From the floor a 42 mm thick welding bundle climbs to the feeder on a robot's elbow. Something must hold it away from the arm.

Start from the first of two M6 screws, 24 mm apart in a level row on the flat outer face of the feeder's tray. The bundle hangs upright, its axis 92 mm along the row and 24 mm out from that face. It is to be strapped about 20 mm above the row. Leave room beside it for a second hose up to 25 mm thick. The tray's face is flat only up to 22 mm above the row.

The bundle may tug with 100 N in any direction, at worst at the outer end. Spatter and dust. 1,000 a year.

The bundle wants a flat bar to be strapped to, standing square out from the tray. A 5 mm strip with one bend gives this: an 80 mm foot along the tray, then a reach of 100 mm. The reach's face is 70 mm from the first screw, so the 42 mm bundle lies against it with 1 mm to spare. The second hose fits farther out.

The foot is 30 mm high and ends 16 mm above the row, within the tray's flat part. The reach is 35 mm high and centred 19.5 mm above the row, so the outline steps up just before the bend. Its tip is cut at a slant.

A tug of 100 N at the end acts up to 107 mm from the nearer screw. The foot is weakest there, at its 6.6 mm hole, and sees 100 x 107 / 97 = 110 MPa. Mild steel does, laser cut, bent and painted.

CAD program (CadQuery, mm):

```python
"""Hose arm. The origin is on the elbow's axis: the first screw is at x = 232, z = 212, on the tray's face at y = -100. The row runs along +x, outward is -y and up is +z."""

import cadquery as cq

CARRIER_T = 8
CARRIER_Y = 88
TRAY_T = 4
TRAY_SCREWS = [(x, 212) for x in (115, 175, 232, 256)]
HOSE_ARM, HOSE_ARM_T = (222, 302, 100, 214, 249), 5  # from x, bend, reach, bottom, top
HOSE_FOOT, HOSE_STEP, HOSE_TIP = (198, 228), (264, 280), 24  # bottom and top of its foot; where it rises; the slant of its tip

start, bend, reach, bottom, top = HOSE_ARM
(low, high), (first, last) = HOSE_FOOT, HOSE_STEP
face = -CARRIER_Y - CARRIER_T - TRAY_T
tip = face - reach
inner_x, inner_y = bend - HOSE_ARM_T, face - HOSE_ARM_T

# The bent sheet, at its full height
arm = (
    cq.Workplane("XY", origin=(0, 0, low))
    .polyline([(bend, tip), (bend, face), (start, face), (start, inner_y), (inner_x, inner_y), (inner_x, tip)])
    .close()
    .extrude(top - low)
    .edges("|Z and >X and >Y")
    .fillet(2 * HOSE_ARM_T)
    .edges(cq.selectors.NearestToPointSelector((inner_x, inner_y, (low + top) / 2)))
    .fillet(HOSE_ARM_T)
)

# Its outline from the foot to the bend
edge = (
    cq.Workplane("XZ")
    .polyline([
        (start, low), (first, low), (last, bottom), (bend + 1, bottom),
        (bend + 1, top), (last, top), (first, high), (start, high),
    ])
    .close()
    .extrude(1 - tip)
)

# The slant of the tip
slant = (
    cq.Workplane("YZ", origin=(bend - 10, 0, 0))
    .polyline([(tip, bottom), (tip + HOSE_TIP, top), (tip, top)])
    .close()
    .extrude(11)
)

screws = (
    cq.Workplane("XZ", origin=(0, -60, 0))
    .pushPoints(TRAY_SCREWS[2:])
    .circle(6.6 / 2)
    .extrude(50)
)

result = arm.intersect(edge).cut(slant).cut(screws)
```
